Small upright on top of a breaker's boom that holds two hydraulic pipes beside it.
- Carries a standard twin pipe clamp on its outer face: 30 wide, 67 high, one M8 x 50 bolt through its middle, of which 10 mm is left for the post.
- The clamp's middle lies 62 mm above the boom, with the pipes 18 mm above and below it.
- Pipes, oil and hoses come to about 5 kg a post. The hammer shakes them: allow 500 N in any direction.
- A spanner reaches the bolt from outside only.
- Used outdoors. 80 a year.

With access from one side only, a loose nut is no use, so the post itself is tapped M8. The bolt has 10 mm left, and 10 mm of S355 plate uses all of it.

The post is 80 mm wide and 102 high, so it backs the whole clamp, whose top edge lies at 95.5 mm. The lower edge stays 28.5 mm above the boom, clear of the weld at the post's foot.

The worst push is straight across the plate: 500 N at 62 mm on a section of 80 x 10 gives 23 N/mm². The push comes from both sides, so the stress at the welded foot swings by 47 N/mm². The toe of a fillet weld that is shaken all day stands a swing of only about 59. A post 40 mm wide would still back the clamp, but the stress at its foot would swing by 93 N/mm², and it could crack there. Laser cutting gives the outline with its 8 mm top corners, and the thread is the only other operation.

The model, in CadQuery:

```python
"""Clamp post, drawn lying flat: y is the height above the boom, z runs through the plate's thickness."""

import cadquery as cq

CLAMP_POST_W = 80  # for the welded foot, which is shaken; the clamp needs only 30
CLAMP_POST_T = 10
CLAMP_RISE = 62

rise = CLAMP_RISE

top = rise + 32
post = (
    cq.Workplane("XY")
    .box(CLAMP_POST_W, top + 8, CLAMP_POST_T, centered=(True, False, False))
    .edges("|Z")
    .edges(">Y")
    .fillet(8)
    .faces(">Z")
    .workplane(origin=(0, rise, 0))
    .hole(8)
)

result = post
```
